- Guides and holds a slide-in lithium pack on the back of a walking robot that often falls. The pack weighs 1.2 kg and is changed by hand several times a day.
- Datum: the rear face of the frame plate (depth 0), the centre line, and the pack's lower edge (height 0).
- Pack: 88 wide, 156 high, corner radius 6, from depth 3 to 57, with a 1.2 mm chamfer round its front face. Its connector is on its front face, on the centre line at height 113.
- A latch on each side, heights 66 to 90, has a barb 2 proud with its square holding face at depth 32.
- Beside each latch the outer shell has a finger well out to x ±61, heights 61 to 95. It needs a floor.
- Frame threads: M3 at x ±52, heights 38 and 113.
- Two rails, x ±49.5 to ±56.5, pass over these screws from depth 11. Beside the latches they end by depth 22.
- Needed: 1,000 a year.

A pack that is pushed in by feel needs a close seat and an easy mouth. A moulding gives both, because its draft opens the right way: 0.25 mm of play a side at the bottom and about 0.6 at the mouth, which has a 1 mm chamfer beside the latches. PC-ABS V0 is flame-rated, which matters round lithium cells.

The walls taper from 2.7 to 1.9 mm. The floor is a 3 mm frame, open in the middle for the connector, and its four lugs stay low enough to pass under the rails.

Most of the wall ends at depth 31. Only beside the latches does it rise to 38, where a window of 26 mm takes the 24 mm latch and its edge stands 0.3 behind the barb's face. A flange of about 2 mm runs outward there as the finger well's floor. The space under each flange needs a slide in the mould.

CAD program (CadQuery, mm):

```python
"""Battery guide. The pack's latches catch in a window in each cheek; the flange behind it is the floor of a finger's well.

Depth runs along y, from the frame plate's rear face at y = 35; height runs along z, from the pack's lower edge at z = 92."""

import math
import cadquery as cq

CLEARANCE = {2: 2.3, 3: 3.4, 4: 4.5, 5: 5.5}
DRAFT, BORE_DRAFT = 0.8, 0.6  # degrees: on moulded pieces, and in their deep bores
SLOPE, BORE_SLOPE = (math.tan(math.radians(angle)) for angle in (DRAFT, BORE_DRAFT))

PLATE = 5
CROSS_Y = 30
CROSS_OUT = CROSS_Y + PLATE
BATTERY_X, BATTERY_Z, BATTERY_Y = 44, (92, 248), (38, 92)  # 13 cells 21700 in rows of 7 and 6 take 151 x 40; board and socket lie in front of them
GUIDE_PLAY, GUIDE_WALL, GUIDE_END, GUIDE_CHEEK, GUIDE_BLEND = 0.25, 2.7, 66, 73, 1.2
LATCH_Z = (158, 182)
LATCH_CATCH = 67
FINGER_X = 61
CHEEK_Z = (149, 191)
SCREW_D, SCREW_GRIP = 3, 3
SCREW_X, SCREW_Z = 52, (130, 205)
LUG_D = 11


def rearward(z):
    """A workplane on the frame plate's rear face that looks along +y."""
    return cq.Workplane(cq.Plane(origin=(0, CROSS_OUT, z), xDir=(1, 0, 0), normal=(0, 1, 0)))


def panel(width, height, radius):
    """A rectangle with rounded corners."""
    return cq.Sketch().rect(width, height).vertices().fillet(radius)


def battery_outline(grown=0.0):
    return panel(2 * (BATTERY_X + grown), BATTERY_Z[1] - BATTERY_Z[0] + 2 * grown, 6 + grown)


def under_cheek(x):
    """The underside of a cheek's flange, which thins toward its rim."""
    return x, GUIDE_CHEEK - 2.2 + (x - BATTERY_X) * SLOPE


(low, high), (z0, z1), root, rim = BATTERY_Z, CHEEK_Z, BATTERY_X + 2, FINGER_X + 2
middle = (low + high) / 2

# wall and screw lugs
guide = (
    rearward(middle)
    .placeSketch(battery_outline(GUIDE_PLAY + GUIDE_WALL))
    .extrude(GUIDE_CHEEK - CROSS_OUT, taper=BORE_DRAFT)
)
for z in SCREW_Z:
    guide = guide.union(rearward(z).slot2D(2 * SCREW_X + LUG_D, LUG_D).extrude(SCREW_GRIP, taper=DRAFT))

# battery bore, with a lead-in at its mouth
bore_depth = GUIDE_CHEEK - BATTERY_Y[0]
guide = guide.cut(
    cq.Workplane("XZ", origin=(0, GUIDE_CHEEK, middle))
    .placeSketch(battery_outline(GUIDE_PLAY + bore_depth * BORE_SLOPE))
    .extrude(bore_depth, taper=BORE_DRAFT)
)
guide = guide.newObject(guide.faces(">Y").val().innerWires()[0].Edges()).chamfer(1)

# roots of the floor and the four lugs
wall_x = BATTERY_X + GUIDE_PLAY + GUIDE_WALL
guide = guide.edges(
    cq.selectors.BoxSelector((-wall_x, BATTERY_Y[0] - 0.1, low - 10), (wall_x, BATTERY_Y[0] + 0.1, high + 10))
).fillet(GUIDE_BLEND)

# the wall is lower above and below the cheeks
for z, way in ((z0, -1), (z1, 1)):
    guide = guide.cut(
        cq.Workplane("YZ")
        .polyline([
            (GUIDE_CHEEK + 1, z),
            (GUIDE_END, z + 3 * way),
            (GUIDE_END, z + 100 * way),
            (GUIDE_CHEEK + 1, z + 100 * way),
        ])
        .close()
        .extrude(60, both=True)
    )

# opening in the floor
guide = guide.cut(
    rearward(middle).placeSketch(panel(2 * 38, high - low - 12, 6)).extrude(GUIDE_END - CROSS_OUT)
)

# cheek flanges
for side in (1, -1):
    flange = (under_cheek(root), under_cheek(rim), (rim, GUIDE_CHEEK), (root, GUIDE_CHEEK))
    guide = guide.union(
        cq.Workplane("XY", origin=(0, 0, z0))
        .polyline([(side * u, v) for u, v in flange])
        .close()
        .extrude(z1 - z0)
    )

# latch windows, through both cheeks
guide = guide.cut(
    cq.Workplane("XY", origin=(0, LATCH_CATCH - 9, LATCH_Z[0] - 1))
    .box(2 * (BATTERY_X + 4), 9.3, LATCH_Z[1] - LATCH_Z[0] + 2, centered=(True, False, False))
)

# screw clearance holes
guide = guide.cut(
    cq.Workplane("XZ", origin=(0, CROSS_OUT + SCREW_GRIP, 0))
    .pushPoints([(x, z) for x in (-SCREW_X, SCREW_X) for z in SCREW_Z])
    .circle(CLEARANCE[SCREW_D] / 2)
    .extrude(SCREW_GRIP + 1)
)

result = guide
```
